Behind its face, a humanoid's head is closed by two side covers; this is the left one. All sizes are in mm from the neck joint, on its axis.

The head's bracket has a flank 30 to the left, with M3 threads 39 and 51 behind, 85 up. The face ends at a seam 22 ahead between 100 and 143 up, and 4 ahead at 79 and above 163. Below 79 the seam runs forward, to 44 ahead at 34 up. The right cover meets this one in the middle plane.

A round ear disc, 58 across, is bonded on, its back 61 to the left, centred 16 behind and 121 up. The cover must come off for service with the disc still on it. A fixed collar stands 68 up inside while the head turns, 80 across where it enters and 76 at its top.

Loads are knocks and the odd fall, indoors. Yearly need: 300.

The cover opens towards the middle plane, so it leaves its mould sideways. I mould it in PC-ABS, 2.4 thick, and paint it.

The head's flank reaches 64 at the ear disc's middle but curves away towards its edge, so a round pod fills it up to 63 there. It is 76 across at its foot and 62 at the rim. A recess at least 2 deep and 58.6 wide centres the disc with 0.3 all round while its bond sets.

Two posts run in to the bracket's threads, with M3 heads on floors 3 thick. Their wells lie some 43 and 50 from the ear's centre, outside the pod, so the screws can be reached with the disc on.

Both screws sit at the nape, which leaves the front edge unheld along the face. I accept that for a cover with two screws; a hard fall may open the seam.

An 86 opening below, 71 up, lets the head turn over the collar.

Under the chin, between that opening and the seam, the cover would run out into a point. Its last 6 would be under 1 wide, and would not fill in the mould or would soon break off. So I end it 18 left of the middle plane, where it is wider than the wall is thick. From there to the middle, the opening runs on to the face.

The model, in CadQuery:

```python
"""Left helmet."""

import math
import cadquery as cq

CLEAR = 3.4
COVER_WALL = 2.4
SEAM = 0.3
DRAFT = 0.8
HEAD_ROWS = [(32, 14, 70, 22, 2.6, 2), (45, -28, 75, 41, 2.3, 2), (70, -68, 79, 54, 2.3, 2.2), (100, -90, 86, 62, 2.6, 2.2), (125, -97, 88, 64, 2.8, 2.2),
             (155, -92, 81, 61, 2.8, 2.2), (180, -74, 71, 53, 3.2, 2.2), (195, -52, 57, 41, 3.2, 2.2), (202, -27, 28, 22, 2.4, 2.2), (204, -10, 2, 5, 2, 2)]
CHEEK_FACET, CHEEK_R, CHEEK_TURN = [(90, 104), (72, 96), (60, 50), (90, 40)], 5, 40
WELL_FLOOR = 3
WELL_D = 6.2
HEAD_SEAM, HEAD_SEAM_R = [(46, 0), (44, 34), (4, 79), (22, 100), (22, 143), (4, 163), (4, 230)], 16
EAR_AT, EAR_D, EAR_SEAT = (-16, 121), 58, 61
HEAD_BASE = ((-18, 42), 30, (90, 110))
HELMET_SCREWS = ((-39, 85), (-51, 85))
CHIN_END = 18  # under the chin, the floor ends so far from the middle plane


def section(row):
    """The outline of a skin at one row."""
    z, back, front, half, fore, aft = row
    middle = (front + back) / 2
    fine = []
    for t in (k * math.pi / 200 for k in range(201)):
        end, power = (front, 2 / fore) if t < math.pi / 2 else (back, 2 / aft)
        fine.append(cq.Vector(middle + (end - middle) * abs(math.cos(t)) ** power, half * round(math.sin(t), 9) ** power, z))
    run = [0.0]
    for a, b in zip(fine, fine[1:]):
        run.append(run[-1] + (b - a).Length)
    points, i = [fine[0]], 0
    for k in range(1, 16):
        s = run[-1] * k / 16
        while run[i + 1] <= s:
            i += 1
        points.append(fine[i] + (fine[i + 1] - fine[i]) * ((s - run[i]) / (run[i + 1] - run[i])))
    points.append(fine[-1])
    speed = run[-1] / 16
    return cq.Wire.assembleEdges([
        cq.Edge.makeSpline([cq.Vector(p.x, way * p.y, z) for p in points], tangents=[cq.Vector(0, way * speed, 0), cq.Vector(0, -way * speed, 0)],
                           parameters=list(range(17)), scale=False)
        for way in (1, -1)])


def even(rows, count=None):
    """Rows at even steps, on curves that pass through the given ones and never overshoot them."""
    steps = [math.hypot(b[0] - a[0], max(abs(v - u) for u, v in zip(a[1:4], b[1:4]))) for a, b in zip(rows, rows[1:])]
    rates = [[(v - u) / h for u, v in zip(a, b)] for a, b, h in zip(rows, rows[1:], steps)]
    slopes = [rates[0], *([2 * p * q / (p + q) if p * q > 0 else 0 for p, q in zip(a, b)] for a, b in zip(rates, rates[1:])), rates[-1]]
    out, count = [], count or max(round(sum(steps) / 13), 12)
    for i in range(count):
        s, k = i * sum(steps) / (count - 1), 0
        while k < len(steps) - 1 and s > steps[k]:
            s, k = s - steps[k], k + 1
        t, h = s / steps[k], steps[k]
        out.append([(1 + 2 * t) * (1 - t) ** 2 * a + t * (1 - t) ** 2 * h * p + t * t * (3 - 2 * t) * b + t * t * (t - 1) * h * q
                    for a, b, p, q in zip(rows[k], rows[k + 1], slopes[k], slopes[k + 1])])
    return out


def inset(rows, wall):
    """The rows of the room that a wall leaves inside a skin."""
    fine, coarse = even(rows, 300), even(rows)
    levels, low, high = [r[0] for r in fine], rows[0][0], rows[-1][0]

    def row_at(z):
        k = min(max(sum(level <= z for level in levels), 1), len(fine) - 1)
        t = (z - levels[k - 1]) / (levels[k] - levels[k - 1])
        return [a + (b - a) * t for a, b in zip(fine[k - 1], fine[k])]

    out = []
    for r in coarse:
        z = low + wall + (r[0] - low) * (high - low - 2 * wall) / (high - low)
        near = [(row_at(z + wall * math.sin(k * math.pi / 24)), wall * math.cos(k * math.pi / 24)) for k in range(-11, 12)]
        out.append([z, max(n[1] + w for n, w in near), min(n[2] - w for n, w in near), min(n[3] - w for n, w in near), *row_at(z)[4:]])
    return out


def skin(rows, wall=0.0):
    """A smooth solid along Z, or with wall the room inside it."""
    rows = inset(rows, wall) if wall else even(rows)
    return cq.Workplane(obj=cq.Solid.makeLoft([section(r) for r in rows]))


def grown(corners, by):
    """The corners of a counterclockwise outline that lies so much further out."""
    points = [cq.Vector(*c) for c in corners]
    out = []
    for k, p in enumerate(points):
        a, b = (p - points[k - 1]).normalized(), (points[(k + 1) % len(points)] - p).normalized()
        q = p + (a + b).cross(cq.Vector(0, 0, 1)) * (by / (1 + a.dot(b)))
        out.append((q.x, q.y))
    return out


def cone(at, way, d, length, draft=DRAFT):
    return cq.Solid.makeCone(d / 2, d / 2 + length * math.tan(math.radians(draft)), length, cq.Vector(*at), cq.Vector(*way))


def ridge(x, z, wall):
    """Taken off a flat lower end at z, this leaves it drafted both ways from a parting at x."""
    z, rise = z + wall + 0.1, 150 * math.tan(math.radians(DRAFT))
    return (cq.Workplane("XZ", origin=(0, 150, 0))
            .polyline([(x, z), (x + 150, z + rise), (x + 150, z - 70), (x - 150, z - 70), (x - 150, z + rise)]).close()
            .extrude(300))


def drum(profile, at, wall=0.0):
    """A round body on an axis along Y from its outline (radius, along), or the room inside it."""
    closed = grown([(-wall, profile[0][1]), *profile, (-wall, profile[-1][1])], -wall)
    return (cq.Workplane(cq.Plane(origin=at, xDir=(0, 0, -1), normal=(1, 0, 0)))
            .polyline([(max(round(r, 6), 0), along) for r, along in closed]).close()
            .revolve(360, (0, 0), (0, 1)))


def head_skin(wall=0.0):
    facet = grown(CHEEK_FACET, wall)
    cheek = (cq.Workplane("XZ", origin=(0, 80, 0))
             .placeSketch(cq.Sketch().polygon(facet + facet[:1]).vertices("not >X").fillet(CHEEK_R + wall))
             .extrude(160)
             .rotate((0, 0, 0), (0, 0, 1), CHEEK_TURN))
    return skin(HEAD_ROWS, wall).cut(cheek, clean=False).cut(ridge(0, HEAD_ROWS[0][0], wall), clean=False)


def body(wall=0.0):
    """The head with the pod of its ear, or the room inside it."""
    (x, z), r = EAR_AT, EAR_D / 2
    pod = drum([(r + 9, 40), (r + 5, EAR_SEAT - 1), (r + 2, EAR_SEAT + 2)], (x, 0, z), wall)
    seat = cone((x, EAR_SEAT - wall, z), (0, 1, 0), EAR_D + 0.6 + 2 * wall, 20, 5)
    return head_skin(wall).union(pod, clean=False).cut(seat, clean=False)


def post(x, y, z):
    """Taken out of a cover's room, this leaves a post from a point out to the wall."""
    return cone((x, y, z), (0, 1, 0), WELL_D + 3, 90)


def well(x, y, z):
    """A sunk screw hole down a post."""
    hole = cq.Solid.makeCylinder(CLEAR / 2, WELL_FLOOR + 2, cq.Vector(x, y - 1, z), cq.Vector(0, 1, 0))
    return cq.Workplane(obj=hole).union(cq.Workplane(obj=cone((x, y + WELL_FLOOR, z), (0, 1, 0), WELL_D, 90)), clean=False)


def neck_room():
    return cone((0, 0, 71), (0, 0, -1), 86, 60)


def chin_room():
    """Takes off the thin point that neck opening and seam would leave of the floor."""
    return cq.Workplane("XY").box(20, CHIN_END, 30, centered=False).translate((30, 0, 20))


def seam_outline(grow):
    corners = grown([*HEAD_SEAM, (-200, 230), (-200, 0)], grow)
    return (cq.Sketch().polygon(corners + corners[:1])
            .vertices(cq.selectors.BoxSelector((10, 90, -1), (30, 150, 1))).fillet(HEAD_SEAM_R + grow))


def left_region():
    """The share of the head that the left half has, drafted along its seam."""
    depth = 100 - SEAM / 2
    return (cq.Workplane("XZ", origin=(0, 100, 0))
            .placeSketch(seam_outline(0.3),
                         seam_outline(0.3 - depth * math.tan(math.radians(0.6))).moved(cq.Location((0, 0, depth))))
            .loft(ruled=True))


def make_left_helmet():
    """The left half, with the pod of its ear."""
    spots = [(x, HEAD_BASE[1], z) for x, z in HELMET_SCREWS]
    room = body(COVER_WALL)
    for spot in spots:
        room = room.cut(post(*spot), clean=False)
    helmet = (body()
              .intersect(left_region(), clean=False)
              .cut(room, clean=False)
              .cut(neck_room(), clean=False)
              .cut(chin_room(), clean=False))
    for spot in spots:
        helmet = helmet.cut(well(*spot), clean=False)
    return helmet


result = make_left_helmet()
```
